A worm gearbox rides on its output shaft, and a torque arm keeps it from turning. The arm ends in a rubber bush that is screwed to a steel plate, but the two do not meet. Design the piece that fills the gap.

- The gap from the plate to the end of the bush's inner sleeve is 16 mm.
- The sleeve is 30 mm long, 22 mm outside and 12.2 mm in the bore. The arm's eye round it is 40 mm across and set back 2 mm from the sleeve's end; it must stay free to move.
- An M12 x 65 cap screw runs through sleeve and gap into a thread in the plate, which is 20 mm thick.
- The gearbox gives 294 N m rated and up to 611 N m at its peak, and reverses at every pass. The arm is 200 mm long.
- 150 pieces a year, in a dry, dusty drive space.

The arm pushes sideways with up to 611/0.2 = 3.06 kN, first one way and then the other. At the middle of the bush, 31 mm from the plate, that makes 95 N m. The joint has to stay clamped under it, so this is a stiff steel ring and not a stack of washers.

I turn it from C45 bar and face it to 16 mm, so both ends are parallel and the screw is not bent as it tightens. The outside is 30 mm. That gives the plate a wider foot than the 22 mm sleeve would, and about 22 kN of preload keeps the joint shut. To keep it from sliding at a friction of 0.12 takes about 26 kN, and an M12 screw of class 8.8 gives about 40 kN. The eye is set back 2 mm, so the ring does not touch it.

The bore is 13 mm, an easy fit over the screw, which is left with 19 mm of thread in the 20 mm plate. Small chamfers take the burr off the rim.

CAD program (build123d, mm):

```python
"""Arm spacer. Stands the torque arm's rubber bush off the back plate."""

from build123d import *

STAY_BORE = 13
ARM_SPACER_D = 30
ARM_SPACER_L = 16


def outline(points, plane=Plane.XZ):
    """A polygon; on Plane.XZ it is a half section to revolve about z."""
    with BuildSketch(plane) as sketch:
        Polygon(*points, align=None)
    return sketch.sketch


def ring(bore, d, z0, z1, edge=0.0):
    """Half section of a ring, with its outer edges chamfered."""
    r = d / 2
    rim = [(r - edge, z0), (r, z0 + edge), (r, z1 - edge), (r - edge, z1)] if edge else [(r, z0), (r, z1)]
    return outline([(bore / 2, z0), *rim, (bore / 2, z1)])


with BuildPart() as part:
    revolve(ring(STAY_BORE, ARM_SPACER_D, 0, ARM_SPACER_L, 0.5), Axis.Z)

result = part.part
```
